A motor's encoder needs a watertight lid that also carries its cable receptacle. Take z = 0 at the lid's seat on the brake housing, plus rearward.

The housing offers a hub 99.96 in diameter and 12.2 long with an O-ring of 2 mm cord on it, and M4 threads at radius 60, at 50°, 130°, 230° and 310° (90° is up). Inside, keep clear of a 97 mm ring up to z = 17.5, screw heads out to radius 48.1 up to z = 21.5 and 45.8 up to z = 24, a 78 mm board at z = 35.5, and leads that loop to z = 48.

The receptacle points up at z = 33: flange 38.1 square, M3 screws 29.36 apart, rear barrel 28.6, reaching 12 mm below its flange with the solder cups. Its gasket is flat. Its face may stand up to 80 mm above the shaft line, and the lid may be 70 mm long.

Immersion to 1 m, coolant, 100 °C inside. Quantity: 3,000 a year.

The lid is a deep cup with a side opening, which suits die casting in A380: the die parts at the foot and one slide forms the turret. Only the pilot bore, the seat, the turret's top and the holes are machined.

The 100 mm bore runs 13.5 mm deep, over the whole hub and its O-ring. Beyond the foot the wall beside it is a little over 2 mm, and the closed end is 2.8 mm. That is enough, as 1 m of water presses on the end with only about 70 N. Four ears on a 6 mm foot take the M4 screws outside the O-ring, so their holes need no seal.

At 55 mm long, the inside ends at 52.2 mm, some 4 mm behind the looped leads. The turret's top is 73 mm above the shaft line, so the solder cups stay over 20 mm clear of the board's edge. Its 33 mm window keeps a boss in each corner for the M3 threads. Twelve fins on the sides add surface for the heat.

The model, in CadQuery:

```python
"""Encoder cover."""

from math import asin, atan2, cos, degrees, hypot, radians, sin, sqrt, tan
import cadquery as cq

PITCH = {3: 0.5, 4: 0.7, 5: 0.8, 6: 1.0, 8: 1.25, 10: 1.5, 16: 2.0}
TAP_DRILL = {3: 2.5, 4: 3.3, 5: 4.2, 6: 5.0, 8: 6.8, 10: 8.5, 16: 14.0}
CLEARANCE = {3: 3.4, 4: 4.5, 5: 5.5, 6: 6.6, 10: 11.0}
DRILL_POINT = 140
DRILL_PAST = 2  # pitches of drilled hole under a thread
LEAD_IN = 0.5
STOCK = 0.5  # on the machined faces of die castings
FLANGE_T = 18
FRAME_L = 194
FRAME_HALF = 89
FRAME_FRONT = -FLANGE_T
FRAME_REAR = FRAME_FRONT - FRAME_L
COVER_SEAT, COVER_SEAT_R, REAR_HUB_D = -58, 55, 100  # the housing's seat for the cover, from the frame's rear end; the foot's radius; the hub's nominal diameter
COVER_SCREW_R = 60
COVER_SCREW_ANGLES = (50, 130, 230, 310)
COVER_EAR_D = 11
COVER_Z = FRAME_REAR + COVER_SEAT
COVER_L, COVER_WALL, COVER_KNEE, COVER_FOOT_T = 55, 2.8, 21, 6
COVER_R0, COVER_R1, COVER_R2 = 52.7, 52.1, 48.2  # at the seat, the knee and the end
COVER_PILOT_H = 13.5
COVER_FIN_R, COVER_FIN_W, COVER_FIN_ANGLES = 54.4, 4.4, (-57, -48, -39, 39, 48, 57)
COVER_RIB_R, COVER_RIB_W, COVER_RIB_ANGLES = 57, 6.5, (30, 150, 210, 330)
COVER_TURRET, COVER_TURRET_TOP, COVER_WINDOW, COVER_BOSS_D, COVER_TURRET_THREAD = 38.1, 73, 33, 6, 7.5
SIGNAL = dict(z=-303, side=38.1, t=2.7, pitch=29.36, screw=3, shell=31.75, high=19, tpi=18, rear=28.6)  # 20-29P


def polar(r, angle):
    return r * cos(radians(angle)), r * sin(radians(angle))


def corners(pitch):
    return [(sx * pitch / 2, sy * pitch / 2) for sx, sy in ((1, 1), (-1, 1), (-1, -1), (1, -1))]


def revolved(*points):
    """A half section of points (r, z), revolved about Z."""
    return cq.Workplane("XZ").polyline(points).close().revolve()


def radial_slots(sketch, center_r, end_r, width, angles):
    """Adds slots along the radii: the middle of each at center_r, its outer arc's centre at end_r."""
    for a in angles:
        sketch = sketch.push([polar(center_r, a)]).slot(2 * (end_r - center_r), width, a)
    return sketch.reset()


def drilled_depth(size, thread):
    return thread + DRILL_PAST * PITCH[size]


def tapped_hole(size, thread):
    """A blind thread over its drilled hole, from z = 0 downward."""
    d, depth = TAP_DRILL[size], drilled_depth(size, thread)
    return revolved(
        (0, 1),
        (size / 2, 1),
        (size / 2, -thread),
        (d / 2, -thread),
        (d / 2, -depth),
        (0, -depth - d / 2 / tan(radians(DRILL_POINT / 2))),
    )


def top_plane(y, z=0):
    """A face that looks toward the receptacles; its x runs along the shaft line."""
    return cq.Plane(origin=(0, y, z), xDir=(0, 0, 1), normal=(0, 1, 0))


def cover_foot(z):
    """The outline on which the encoder cover stands: a ring with four ears."""
    ear_r = COVER_EAR_D / 2
    root = degrees(asin(ear_r / COVER_SEAT_R))  # half the angle of an ear where it leaves the ring
    side_r, side = hypot(COVER_SCREW_R, ear_r), degrees(atan2(ear_r, COVER_SCREW_R))  # where its round end begins
    following = [*COVER_SCREW_ANGLES[1:], COVER_SCREW_ANGLES[0] + 360]
    foot = cq.Workplane("XY", origin=(0, 0, z)).moveTo(*polar(COVER_SEAT_R, COVER_SCREW_ANGLES[0] - root))
    for a, b in zip(COVER_SCREW_ANGLES, following):
        foot = (
            foot.lineTo(*polar(side_r, a - side))
            .threePointArc(polar(COVER_SCREW_R + ear_r, a), polar(side_r, a + side))
            .lineTo(*polar(COVER_SEAT_R, a + root))
            .threePointArc(polar(COVER_SEAT_R, (a + b) / 2), polar(COVER_SEAT_R, b - root))
        )
    return foot.close()


def cover_room():
    mouth, end = REAR_HUB_D / 2 - 0.3, COVER_L - COVER_WALL
    room = revolved((0, -STOCK), (mouth, -STOCK), (mouth - 0.6, COVER_KNEE), (COVER_R2 - COVER_WALL, end), (0, end))
    return room.edges(">Z").fillet(2)


def encoder_cover_casting():
    """As it leaves the die, which parts at the foot; a slide forms the turret."""
    foot = -STOCK
    shell = revolved((0, foot), (COVER_R0, foot), (COVER_R1, COVER_KNEE), (COVER_R2, COVER_L), (0, COVER_L))
    shell = shell.edges(">Z").fillet(1.5)
    flange = cover_foot(foot).extrude(COVER_FOOT_T - foot, taper=2)

    # Cooling fins at both sides, and four stouter ribs
    fin_angles = [*COVER_FIN_ANGLES, *(180 + a for a in COVER_FIN_ANGLES)]
    fins = radial_slots(cq.Sketch(), COVER_R2 - 1, COVER_FIN_R - COVER_FIN_W / 2, COVER_FIN_W, fin_angles)
    fins = radial_slots(fins, COVER_R2, COVER_RIB_R - COVER_RIB_W / 2, COVER_RIB_W, COVER_RIB_ANGLES)
    ribbing = (
        cq.Workplane("XY", origin=(0, 0, foot))
        .placeSketch(fins)
        .extrude(COVER_L - 1.5 - foot, taper=0.8)
    )

    # The turret and its window run from the top toward the shaft line
    turret_origin = (0, COVER_TURRET_TOP + STOCK, COVER_Z - SIGNAL["z"])
    turret = (
        cq.Workplane("XZ", origin=turret_origin)
        .placeSketch(cq.Sketch().rect(COVER_TURRET, COVER_TURRET).vertices().fillet(4))
        .extrude(COVER_TURRET_TOP / 2, taper=-1)
    )
    outline = (
        cq.Sketch()
        .rect(COVER_WINDOW, COVER_WINDOW)
        .parray(SIGNAL["pitch"] / sqrt(2), 45, 360, 4)
        .circle(COVER_BOSS_D / 2, mode="s")
        .reset()
        .clean()
        .vertices()
        .fillet(1.5)
    )
    window = (
        cq.Workplane("XZ", origin=turret_origin)
        .placeSketch(outline)
        .extrude(COVER_TURRET_TOP / 2, taper=1.6)
    )
    return shell.union(flange).union(ribbing).union(turret).cut(cover_room()).cut(window)


COVER_BORE = [(REAR_HUB_D / 2 + LEAD_IN, 0), (REAR_HUB_D / 2, 1), (REAR_HUB_D / 2, COVER_PILOT_H), (REAR_HUB_D / 2 - 1.5, COVER_PILOT_H + 1.5)]

cover = encoder_cover_casting().cut(
    revolved((0, -1), (FRAME_HALF, -1), (FRAME_HALF, 0), *COVER_BORE, (0, COVER_PILOT_H + 1.5))
)
cover = (
    cover.copyWorkplane(cq.Workplane("XY", origin=(0, 0, COVER_L)))
    .pushPoints([polar(COVER_SCREW_R, a) for a in COVER_SCREW_ANGLES])
    .hole(CLEARANCE[4])
)

turret_face = top_plane(COVER_TURRET_TOP, COVER_Z - SIGNAL["z"])
cover = cover.cut(cq.Workplane(turret_face).rect(2 * COVER_TURRET, 2 * COVER_TURRET).extrude(5))
screw_hole = tapped_hole(3, COVER_TURRET_THREAD).val()
cover = cover.cut(
    cq.Workplane(turret_face)
    .pushPoints(corners(SIGNAL["pitch"]))
    .eachpoint(lambda loc: screw_hole.moved(loc), True)
)

result = cover
```
